In a quadcopter's direct-drive motor the magnets turn outside a fixed stator. This part is the fixed core: it holds stator and bearings, and stands on the motor's mount. Heights count from the mount's face.

- Mount: a 28 mm pilot hole, with four M4 screws from below on a 35 mm circle. They reach 5 mm above the face.
- Stator: glued on, bore 30 mm, core from 6.5 to 20.5 mm. Its windings reach 2.8 mm below the core, outside a 43 mm circle. Three leads go down 22.5 mm from the axis, midway between two of the screws, in a rubber bush of 13.3 x 6.8 mm that ends 2.5 mm above the face.
- Bearings: two 6901, 12 x 24 x 6 mm, from 0 to 6 and from 17 to 23 mm. A wave washer under the upper one needs 1.2 mm and presses with about 30 N.
- The rotor turns outside a 70 mm circle. Its roof passes over the base at 24.6 mm, and a 15.4 mm spacer turns with the shaft between the bearings.
- Load: 85 N upward, through the lower bearing, and 3 N m from the stator. Up to 3,700 rpm.
- 800 a year.

Both bearings and the stator must share one axis, so the base is turned and bored from 6061.

The bearing seats are 24.02 mm, with a 20 mm bore between them. Thrust pulls the shaft up, so the lower bearing presses against the shoulder above it, and no glue or ring carries the 85 N. The upper seat is 7.2 mm deep: 6 mm for the bearing, 1.2 mm for the wave washer.

Outside, the stator fits on 29.95 mm, which leaves 3 mm of wall round the bearings. Glue carries the 3 N m: that is 200 N at this seat, or 0.15 MPa over the core's 14 mm. It rests on a 42 mm hub at 6.5 mm. The hub gives the M4 screws their thread and stays inside the windings.

Below is a 58 mm flange, only 2.5 mm thick, so that the windings clear it by 1.2 mm. A 27.95 mm spigot centres the base in its mount. Four 14 x 7 mm windows lighten it, and one lets the leads through in their bush.

The model, in build123d:

```python
"""Motor base."""

import math
from build123d import *

LEAD = 0.5  # lead-in at the top of the stator's seat
LEAD_R, BASE_SLOT = 22.5, (14, 7)  # the phase leads' way, and the windows in the motor's base
MOTOR_PCD, PILOT_D, PILOT_H = 35, 28, 1.5
BASE_D, BASE_T, BASE_HUB_D, STATOR_Z, STATOR_SEAT_D, BASE_H = 58, 2.5, 42, 6.5, 30, 23
BEARING_D = 24
BEARING_W = 6
SHOULDER_D = 20
BEARING_SEAT_D = BEARING_D + 0.02
WAVE_ROOM = 1.2


def half_section(points, axis="Z"):
    """A turned outline of (along, diameter) points, ready to revolve about that axis."""
    with BuildSketch(Plane.XZ) as sketch:
        Polygon(*[(d / 2, a) if axis == "Z" else (a, d / 2) for a, d in points], align=None)
    return sketch.sketch


def ring_of(diameter, count, start=0):
    return [(diameter / 2 * math.cos(a), diameter / 2 * math.sin(a)) for a in (math.radians(start + 360 * k / count) for k in range(count))]


MOTOR_SCREWS = ring_of(MOTOR_PCD, 4, 45)

pilot, seat, top = PILOT_D - 0.05, STATOR_SEAT_D - 0.05, BASE_H - BEARING_W - WAVE_ROOM
with BuildPart() as base:
    revolve(half_section([(-PILOT_H, BEARING_SEAT_D + 0.8), (-PILOT_H, pilot - 0.6), (0.3 - PILOT_H, pilot), (0, pilot), (0, BASE_D), (BASE_T, BASE_D), (BASE_T, BASE_HUB_D), (STATOR_Z, BASE_HUB_D),
                          (STATOR_Z, seat), (BASE_H - LEAD, seat), (BASE_H, seat - 2 * LEAD), (BASE_H, BEARING_SEAT_D + 0.8), (BASE_H - 0.4, BEARING_SEAT_D), (top, BEARING_SEAT_D), (top, SHOULDER_D),
                          (BEARING_W, SHOULDER_D), (BEARING_W, BEARING_SEAT_D), (0.4 - PILOT_H, BEARING_SEAT_D)]), Axis.Z)
    with BuildSketch():
        with Locations(*MOTOR_SCREWS):
            Circle(2)
        with PolarLocations(LEAD_R, 4):
            SlotOverall(*BASE_SLOT, rotation=90)
    extrude(amount=STATOR_Z, mode=Mode.SUBTRACT)

result = base.part
```
